We need the right-hand wall of a small desk robot that pupils screw together, 3,000 a year. Points are (forward, up) in mm from the table under the axle.

It carries two micro servos, outputs at (0, 30) and (2, 78). Cases are 23 x 12, centred 5.5 ahead of the output, with M2 lug holes 28.5 apart. M3 ties sit at (-5.5, 93), (-5.5, 62) and (44.5, 24.5).

Three cross plates, 3 ±0.15 thick, tab into it:
- base: underside at 14.5, tabs -20 to -14 and 38 to 48;
- back: front face from (-18, 19.8), leaning 4° forward, tabs 0–5 and 75–80 up it;
- roof: underside from (-17, 101.7), falling 16° forward, tab 22–32 along it.

A lowered loader's hex crossbar, 4.7 across flats at (71.4, 24.4), rests on the front edge with 11 N. The highest point must take 20 N sideways.

Everything this wall holds is a window, slot or hole in one plane, so it is laser cut from 3 mm extruded acrylic. Servo windows are 23.5 x 12.5. Slots are 3.25 wide, which leaves 0.1 mm of play on the thickest cross plate, and have 0.5 mm corner reliefs.

The front edge runs out into a chin whose straight flank meets the crossbar, so the bump goes into the plate edge-on. The rear edge leans with the back plate and leaves about 3 mm of material behind its slots.

The top carries a crest of three swept-back teeth. The highest narrows to 4.6 mm at its root, about 7.2 mm below the knock: 20 x 7.2/(4.6 x 3²/6) = 21 MPa, under a third of what acrylic breaks at, though the notch's 1 mm radius concentrates it. The roof slot lies ahead of the crest, so that root stays whole. The weak spot is at the roof slot, where I estimate 42 MPa from the same knock; to be tested. The strip under the base slots is only 1.7 mm deep at the reliefs.

CAD program (FreeCAD, mm):

```python
"""Right side."""

from math import cos, radians, sin, sqrt, tan

import FreeCAD as App
import Part
from FreeCAD import Vector

SHEET = 3  # extruded acrylic to ISO 7823-2, 2.85 to 3.15
PLAY = 0.25  # of a tab in its slot: 0.1 on the thickest sheet, 0.4 on the thinnest
RELIEF_R = 0.5  # in the corners of every slot
M3_HOLE, M2_HOLE = 3.3, 2.3
AXLE = (0, 30)
PIVOT = (2, 78)
SILL = 12.5
CREST = [(5, 101.5, 14), (-13, 119.5, 1.5), (-15.5, 117, 1.5), (-8, 107, 1), (-18, 113, 1.4), (-20, 110, 1.4),
         (-14, 106, 0.6), (-24, 108.5, 1.4), (-25.5, 105, 1.4), (-18.5, 102.5, 0.6)]
NOSE = [(62, SILL, 4), (70, 19, 4), (53, 83, 10), (23, 86.5, 4), (20, 98, 5)]  # chin and step behind the arm
SIDE_OUTLINE = [(-25, SILL, 1), *NOSE, *CREST]
TIES = [(-5.5, 93), (-5.5, 62), (44.5, 24.5)]
BASE_Z = 14.5
BASE_TABS = [(-20, -14), (38, 48)]
WALL_FOOT = (-21, 20)
WALL_LEAN = 4
WALL_H = 80
WALL_INNER_FOOT = (WALL_FOOT[0] + SHEET * cos(radians(WALL_LEAN)), WALL_FOOT[1] - SHEET * sin(radians(WALL_LEAN)))
WALL_TABS = [(0, 5), (WALL_H - 5, WALL_H)]
TOP_REAR = (-17, 101.7)
TOP_SLOPE = 16
TOP_TABS = [(22, 32)]  # ahead of the crest, whose root stays whole
SERVO_L = 23
SERVO_W = 12
SERVO_MID = (SERVO_L - SERVO_W) / 2
LUG_PITCH = 28.5


def prism(arcs):
    """A sheet-thick solid bounded by (start, middle, end) arcs joined by straight lines."""
    edges = []
    for i, (start, middle, end) in enumerate(arcs):
        edges.append(Part.LineSegment(arcs[i - 1][2], start).toShape())
        edges.append(Part.Arc(start, middle, end).toShape())
    return Part.Face(Part.Wire(edges)).extrude(Vector(0, 0, SHEET))


def rounded(corners):
    """A polygon through (u, v, radius) with each corner rounded."""
    points = [Vector(u, v, 0) for u, v, radius in corners]
    arcs = []
    for i, (u, v, radius) in enumerate(corners):
        corner = points[i]
        back = (points[i - 1] - corner).normalize()
        ahead = (points[(i + 1) % len(points)] - corner).normalize()
        half = back.getAngle(ahead) / 2
        setback = radius / tan(half)
        middle = corner + (back + ahead).normalize() * (radius / sin(half) - radius)
        arcs.append((corner + back * setback, middle, corner + ahead * setback))
    return prism(arcs)


def slots(origin, angle, tabs):
    """Slots for a cross plate whose underside leaves origin at that angle, with relieved corners."""
    inset = 1.4 * RELIEF_R
    reach = inset / 2 + sqrt(RELIEF_R ** 2 - (inset / 2) ** 2)  # of a relief along each side
    bulge = RELIEF_R / sqrt(2) - inset / 2  # of a relief past the corner, in u and v
    shapes = []
    for start, end in tabs:
        arcs = []
        for su, sv in ((1, 1), (-1, 1), (-1, -1), (1, -1)):
            corner = Vector((start + end) / 2 + su * (end - start + PLAY) / 2,
                            SHEET / 2 + sv * (SHEET + PLAY) / 2, 0)
            on_u = corner - Vector(su * reach, 0, 0)
            on_v = corner - Vector(0, sv * reach, 0)
            middle = corner + Vector(su * bulge, sv * bulge, 0)
            arcs.append((on_v, middle, on_u) if su == sv else (on_u, middle, on_v))
        slot = prism(arcs)
        slot.Placement = App.Placement(Vector(origin[0], origin[1], 0), App.Rotation(Vector(0, 0, 1), angle))
        shapes.append(slot)
    return shapes


def hole(u, v, diameter):
    """A round hole through the sheet."""
    return Part.makeCylinder(diameter / 2, SHEET, Vector(u, v, 0))


def servo_window(axis):
    """Window and lug holes for a 9 g servo."""
    u, v = axis[0] + SERVO_MID, axis[1]
    half_l, half_w = SERVO_L / 2 + PLAY, SERVO_W / 2 + PLAY
    window = rounded([(u - half_l, v - half_w, RELIEF_R), (u + half_l, v - half_w, RELIEF_R),
                      (u + half_l, v + half_w, RELIEF_R), (u - half_l, v + half_w, RELIEF_R)])
    return [window, hole(u - LUG_PITCH / 2, v, M2_HOLE), hole(u + LUG_PITCH / 2, v, M2_HOLE)]


openings = slots((0, BASE_Z), 0, BASE_TABS)
openings += slots(TOP_REAR, -TOP_SLOPE, TOP_TABS)
openings += slots(WALL_INNER_FOOT, 90 - WALL_LEAN, WALL_TABS)
for axis in (AXLE, PIVOT):
    openings += servo_window(axis)
openings += [hole(u, v, M3_HOLE) for u, v in TIES]

plate = rounded(SIDE_OUTLINE).cut(openings)

result = plate
Part.show(result)
```
